Five short cross shafts in a robot's wrist each carry a gear inside the oil and, in most places, a belt pulley outside it. Design one housing for all five, so that shaft and bearings can be built on the bench.

- It goes into a 60 H7 bore in a casting of aluminium or iron, whose wall is only 14 mm thick in two of the places. It may reach 66 mm in. The flat face round the bore is the datum.
- In one of those two places the swinging part of the wrist pivots on the outside of this housing: on a 60 × 85 × 13 mm ball bearing, 16 to 29 mm below the face, and with a 60 × 80 × 8 mm lip seal next to it, at 29 to 37 mm.
- Shaft: 20 mm journals for two ball bearings, 20 × 42 × 12 mm, and a diameter of 25 mm between them.
- The pulley, 88 mm across, begins 11.5 mm outside the face. Its belt pulls with about 1 kN at 23.5 mm.
- Oil must not reach the belt, either along the shaft or round the housing.
- 1,500 a year.

The belt pulls outside the bearings, so the outer one should sit as far out as possible. Its seat runs from 6 mm outside the face to 6 mm inside, and the other lies at the inner end, 56 mm away between centres. The outer bearing then takes 1 × 79.5 / 56 = 1.4 kN.

C45 is turned from bar. Both 42 mm seats are 0.016 mm tight, and the 36 mm bore between them forms their shoulders. That bore also fits a 25 × 36 × 7 mm lip seal, which stops the oil along the shaft. A sharp outer edge on the bore would cut the seal's rubber jacket as it is pressed in, so it has a 0.5 mm chamfer, which still leaves the outer bearing a shoulder 2.5 mm wide. A groove in the spigot, 7 mm below the face, takes an O-ring against the oil outside. Below it the spigot stays plain, 59.96 mm across, so that the pivot's bearing slides on. The track of the pivot's lip seal is ground, because the feed marks of turning would carry oil past the lip.

The flange is 88 mm across and 6 mm thick, with four M5 screws on a 76 mm circle. Their heads end 11 mm out, 0.5 mm short of the pulley. In the 14 mm walls their holes are tapped right through, in one place into oil, so the screws are set in thread lock, which seals them. Using one design in all five places gives turning a worthwhile batch.

CAD program (CadQuery, mm):

```python
"""Bearing cartridge."""

import cadquery as cq

CLEARANCE = {5: 5.5}
SLIP = 0.04  # comes off a spigot or shaft that slides into an H7 bore
PRESS = 0.016
GLAND_WIDE = 3.3
GLAND_DEEP = 2

CARTRIDGE_OD, CARTRIDGE_LONG, CARTRIDGE_FLANGE = 60, 62, 6
BEARINGS = {"6004": (20, 42, 12)}
CARTRIDGE_BORE = (BEARINGS["6004"][1] - PRESS) / 2
SPIGOT = (CARTRIDGE_OD - SLIP) / 2
CARTRIDGE_PROFILE = [
    (CARTRIDGE_BORE, -CARTRIDGE_LONG + 0.5),
    (CARTRIDGE_BORE + 0.5, -CARTRIDGE_LONG),
    (SPIGOT - 1, -CARTRIDGE_LONG),
    (SPIGOT, -CARTRIDGE_LONG + 1),
    (SPIGOT, 0),
    (43.5, 0),
    (44, 0.5),
    (44, CARTRIDGE_FLANGE - 0.5),
    (43.5, CARTRIDGE_FLANGE),
    (CARTRIDGE_BORE + 0.5, CARTRIDGE_FLANGE),
    (CARTRIDGE_BORE, CARTRIDGE_FLANGE - 0.5),
    (CARTRIDGE_BORE, -6),
    (18.5, -6),  # the chamfer at -6 leads the lip seal in
    (18, -6.5),
    (18, -50),
    (CARTRIDGE_BORE, -50),
]
CARTRIDGE_RING_AT = -7


def make_bearing_cartridge():
    body = cq.Workplane("XZ").polyline(CARTRIDGE_PROFILE).close().revolve(360, (0, 0, 0), (0, 1, 0))

    # The groove for an O-ring on the spigot
    groove = (
        cq.Workplane("XY", origin=(0, 0, CARTRIDGE_RING_AT - GLAND_WIDE / 2))
        .circle(CARTRIDGE_OD / 2 + 4)
        .circle(CARTRIDGE_OD / 2 - GLAND_DEEP)
        .extrude(GLAND_WIDE)
    )

    # Clearance holes
    return (
        body.cut(groove)
        .faces(">Z")
        .workplane(origin=(0, 0, 0))
        .polarArray(76 / 2, 45, 360, 4)
        .hole(CLEARANCE[5])
    )


result = make_bearing_cartridge()
```
